Two compressed-air units hang side by side on a wall. This part carries them, passes air between their ports and, with a front clamp, draws them together. Origin: port axis, midway between them.

- Wall: 27.5 mm behind; two M6 screws 12.6 mm apart, 29 mm up.
- Units: 39 mm round, centres 49 mm apart. Port faces 8 mm apart, ports 13.5 mm wide; 14.5 × 1.5 O-rings seal them.
- Each unit's rear recess: 15 mm high, 12 to 9.5 mm behind the axis. Its 35° wedge face runs from 5.5 to 7.25 mm off centre; the opposite wall is at 9.1 mm.
- Clamp: back face 12.3 mm ahead, with a pocket 8.8 × 9 mm, 1.4 mm deep. Its M4 screw ends 7.6 mm ahead, pulling 1,000 N.
- Loads: air at 1.5 MPa; 50 N towards the wall, 75 mm down.
- Indoors, 5 to 50 °C; 200,000 a year.

One casting can be wall plate, air passage and half the joint, so I choose die-cast aluminium A380. At 200,000 a year, slides for the side grooves pay. Only the M4 hole is machined.

The 8 mm spacer has a 7 mm passage and a 1.2 mm deep groove on each side, which squeezes the 1.5 mm cord by 20%. The groove's 17.1 mm outer wall grips the 17.5 mm ring, so it stays in while the units are fitted.

Two claws with 35° faces hook the recesses. Their tips stop 0.4 mm short of the floors, and the spacer stays 0.7 mm clear of the clamp, so the wedges take the screw's pull. The thread holds 5.4 mm of screw.

An arm 4.2 mm thick steps back to the wall. The push bends it with 50 × 95 = 4,750 N mm. Over 18.7 × 4.2²/6 = 55 mm³ that is 86 MPa, about half the yield strength, without counting its 1 mm rims.

The part in build123d (millimetres):

```python
"""Bracket."""

import math
from build123d import *

M4 = (4, 0.7)
SPACER = 8
BLOCK_Y = 12
BLOCK_Z = 10
LIP = 1.5
WEDGE = 35
FACE_GROOVE = 1.2  # depth of a face seal's gland
CLAW_W, CLAW_TIP, CLAW_Z, CLAW_BACK = 9, 9.9, 7.1, BLOCK_Y + 0.3
WALL_Y, PLATE_T, SADDLE_Y = 27.5, 4.5, 16.5
RIM_W, RIM_H = 1.2, 1
PLATE_W, PLATE_TOP, PLATE_CORNER, PLATE_WAIST, PLATE_KNEE = 12.8, 35.5, 2.2, 23, 20
WALL_HOLE, WALL_PITCH, WALL_Z = 7.6, 12.6, 29  # for M6 screws
SADDLE_POCKET = (4.2, 9.4, 7)
NOSE_Y = 13
PASSAGE_D = 7
FACE_GLAND = (13.3, 17.1)
CLAMP_DRAW = 0.7  # room between clamp and spacer, so that the screw always bears on the wedges
SCREW_TAPPED = 6.5
SCREW_DRILLED = 7.6
CUT = Mode.SUBTRACT
OUTLET, INLET, FRONT = Plane.YZ, Plane.YZ.rotated((0, 0, 180)), Plane.XZ


def tan(degrees):
    return math.tan(math.radians(degrees))


def spin(*corners, on=Plane.XY, mode=Mode.ADD):
    """Revolves an outline of (diameter, height) or (diameter, height, corner radius) about the plane's normal."""
    with BuildSketch(Plane(on.origin, x_dir=on.x_dir, z_dir=-on.y_dir)) as outline:
        Polygon(*[(c[0] / 2, c[1]) for c in corners], align=None)
        for d, z, radius in (c for c in corners if len(c) == 3):
            fillet(outline.vertices().sort_by_distance((d / 2, z, 0))[0], radius)
    revolve(outline.sketch, Axis(on.origin, on.z_dir), mode=mode)


def rod(d, z0, z1, at=(0, 0), on=Plane.XY, taper=0, mode=Mode.ADD):
    """A round of diameter d at height z0 that runs to z1, narrowing by the taper."""
    with BuildSketch(on.offset(z0)) as circle:
        with Locations(at):
            Circle(d / 2)
    extrude(circle.sketch, z1 - z0, taper=taper, mode=mode)


def bore(*sizes, **place):
    rod(*sizes, **place, mode=CUT)


def claws(side):
    """Two wedge claws, behind the bodies (1) or in front of them (-1)."""
    inner = lambda y: SPACER / 2 + LIP + (BLOCK_Y - y) * tan(WEDGE)
    with BuildSketch(Plane.XY.offset(-CLAW_Z)) as plan:
        Polygon(*[(x, side * y) for x, y in ((inner(CLAW_TIP), CLAW_TIP), (CLAW_W - 0.3, CLAW_TIP), (CLAW_W - 0.1, CLAW_BACK), (inner(CLAW_BACK), CLAW_BACK))][::side], align=None)
        mirror(about=Plane.YZ)
    extrude(plan.sketch, 2 * CLAW_Z, dir=(0, 0, 1))


ARM_BACK = [(SADDLE_Y, -BLOCK_Z), (SADDLE_Y, BLOCK_Z - 5), (WALL_Y, PLATE_KNEE - 1), (WALL_Y, PLATE_TOP)]


def bracket_form():
    """The casting before its screw hole."""
    def outline(inset):
        waist, head = CLAW_W + 0.4 - inset, PLATE_W - inset
        half = [(waist, -2 * BLOCK_Z), (waist, PLATE_WAIST + inset * 0.4), (head, PLATE_WAIST + head - waist + inset * 0.4), (head, PLATE_TOP - PLATE_CORNER - inset * 0.4), (head - PLATE_CORNER + inset * 0.6, PLATE_TOP - inset)]
        with BuildSketch(FRONT.offset(-WALL_Y)) as face:
            Polygon(*half, *[(-x, z) for x, z in half[::-1]], align=None)
        return face.sketch

    def arm(proud):
        front = WALL_Y - PLATE_T - proud
        with BuildSketch(Plane.YZ) as side:
            Polygon(*ARM_BACK, (front, PLATE_TOP), (front, PLATE_KNEE), (front - 8, BLOCK_Z), (CLAW_BACK, BLOCK_Z - 0.15), (CLAW_BACK, 0.15 - BLOCK_Z), align=None)
        return extrude(side.sketch, PLATE_W + 1, both=True, mode=Mode.PRIVATE)

    with BuildPart() as bracket:
        extrude(outline(0), WALL_Y - CLAW_BACK, taper=1.5)
        add(arm(RIM_H), mode=Mode.INTERSECT)
        panel = extrude(outline(RIM_W), WALL_Y - CLAW_BACK, mode=Mode.PRIVATE)
        add(panel - arm(0), mode=CUT)  # leaves a stiffening rim round plate and arm
        with BuildSketch(Plane.YZ):  # the spacer
            shoulder = CLAMP_DRAW - CLAW_BACK
            half = [(CLAW_BACK, BLOCK_Z - 0.15), (shoulder, BLOCK_Z - 0.65), (shoulder, 4.1), (-NOSE_Y, 4)]
            Polygon(*half, *[(y, -z) for y, z in half[::-1]], align=None)
        extrude(amount=SPACER / 2, both=True)
        claws(1)
        with BuildSketch(FRONT.offset(-SADDLE_Y)):  # cored from behind
            RectangleRounded(*SADDLE_POCKET[:2], 1.5)
        extrude(amount=SADDLE_POCKET[2], taper=3, mode=CUT)
        for end in (INLET, OUTLET):  # passage and O-ring grooves
            bore(PASSAGE_D + 0.4, SPACER / 2, 0, on=end, taper=3)
            floor, top, (inner, outer) = SPACER / 2 - FACE_GROOVE, SPACER / 2, FACE_GLAND
            spin((inner, floor), (outer, floor), (outer + 0.2, top), (inner - 0.2, top), on=end, mode=CUT)
        for x in (-WALL_PITCH / 2, WALL_PITCH / 2):
            bore(WALL_HOLE, -WALL_Y, -WALL_Y + PLATE_T + RIM_H, at=(x, WALL_Z), on=FRONT, taper=-3)
        for z in (WALL_Z - 5.2, WALL_Z + 3.2):  # ejector pads
            bore(3.6, -WALL_Y + PLATE_T - 0.2, -WALL_Y + PLATE_T, at=(0, z), on=FRONT)
    return bracket.part


with BuildPart() as bracket:
    add(bracket_form())
    bore(M4[0], NOSE_Y - SCREW_TAPPED, NOSE_Y, on=FRONT)
    bore(M4[0] - M4[1], NOSE_Y - SCREW_DRILLED, NOSE_Y, on=FRONT)

result = bracket.part
```
